Two of these form the sides of a folding deck chair's back frame, from the front feet to the sitter's head. All positions are along the centreline from the main pivot.

- Main pivot: a 6 mm rivet joins the seat rail inside. Its 40.2 mm grip takes in this rail, 17 mm of seat rail and two 1.6 mm washers.
- Prop pivot, 413 mm toward the head: the same rivet and grip, through a 20 mm arm outside, this rail and two washers. The tail washer (14 mm) and the 1.2 mm roll are on the inner face, where the seat rail sweeps past 1.6 mm away.
- Crossbars 816 mm toward the head and 370 mm toward the foot: tenons 30 x 13.9 mm, 15 mm long, not to show outside.
- A rod swings past the head end; its near side is 853 mm from the pivot.
- Floor contact is about 397 mm from the pivot, with 517 N upward at a lever of 332 mm.
- Outdoors. 40,000 a year, half for each side, routed in one clamping.

The floor load bends the rail by 517 N x 0.332 m = 172 N·m at the main pivot, where the hole also weakens it. A beech section of 31 x 20 mm sees 56 MPa there, about half its breaking stress if it is free of knots.

The main rivet's grip leaves exactly 20 mm for this rail. At the prop pivot the same grip leaves 17 mm, so a recess 15 mm across and 3 mm deep takes the washer and rolled tail. They end 0.2 mm below the face, and the seat rail clears them.

Holes, recess and mortises all lie on the centreline and are cut from the inner face. One piece therefore fits either side and needs one clamping. The mortises are 16 mm deep, which leaves 4 mm of wood outside and 8.5 mm cheeks.

A 6 mm cutter alone leaves 3 mm radii in their corners, and the square-cornered tenons wouldn't go in. So the mortises have a relief at each corner, where the same cutter runs 3 mm past the long side, close against the end wall. That keeps the one clamping and leaves 5.5 mm of cheek at the reliefs, and 18.1 mm of each long side to hold the tenon. The reliefs reach just to the edge of the 30 x 20 mm bars, whose shoulders cover them.

The head ends 848 mm from the pivot, 5 mm short of the rod. Long edges are rounded to 3 mm for the hands.

The model, in CadQuery:

```python
"""Back rail."""

import cadquery as cq

RAIL_H, RAIL_T, EDGE_R = 31, 20, 3
CROWN_R, CORNER_R = 50, 4
BACK_HEAD, BACK_FOOT, PROP_PIVOT = -848, 402, -413
PIVOT_HOLE, RECESS_D, RECESS_DEPTH = 6.2, 15, 3  # the recess sinks a rivet's tail, so the frames fold past it
BAR_W = 30
BAR_INSET = 32
TENON_T = 14
MORTISE_DEPTH = 16
GLUE_GAP = 0.1
MORTISE_L = BAR_W + GLUE_GAP
CUTTER_D = 6  # runs past the mortises' long sides at the corners, so that square tenons go in
BACK_BARS = (BACK_HEAD + BAR_INSET, BACK_FOOT - BAR_INSET)
start = BACK_HEAD
end = BACK_FOOT
pivots = (PROP_PIVOT, 0)
recessed = (PROP_PIVOT,)
mortises = BACK_BARS

middle = cq.Workplane("XY", origin=((start + end) / 2, 0, 0))
rail = (
    middle.slot2D(end - start, 2 * CROWN_R)
    .extrude(-RAIL_T)
    .intersect(middle.rect(2 * (end - start), RAIL_H).extrude(-RAIL_T))
    .edges("|Z")
    .fillet(CORNER_R)
    .faces("|Z")
    .edges()
    .fillet(EDGE_R)
)

result = (
    rail.faces(">Z")
    .workplane(origin=(0, 0, 0))
    .pushPoints([(x, 0) for x in pivots])
    .hole(PIVOT_HOLE)
    .pushPoints([(x, 0) for x in recessed])
    .hole(RECESS_D, RECESS_DEPTH)
    .pushPoints([(x, 0) for x in mortises])
    .rect(MORTISE_L, TENON_T)
    .cutBlind(-MORTISE_DEPTH)
    # corner reliefs, one pass along each end wall
    .pushPoints([(x + i * (MORTISE_L - CUTTER_D) / 2, 0) for x in mortises for i in (-1, 1)])
    .slot2D(TENON_T + CUTTER_D, CUTTER_D, 90)
    .cutBlind(-MORTISE_DEPTH)
)
```
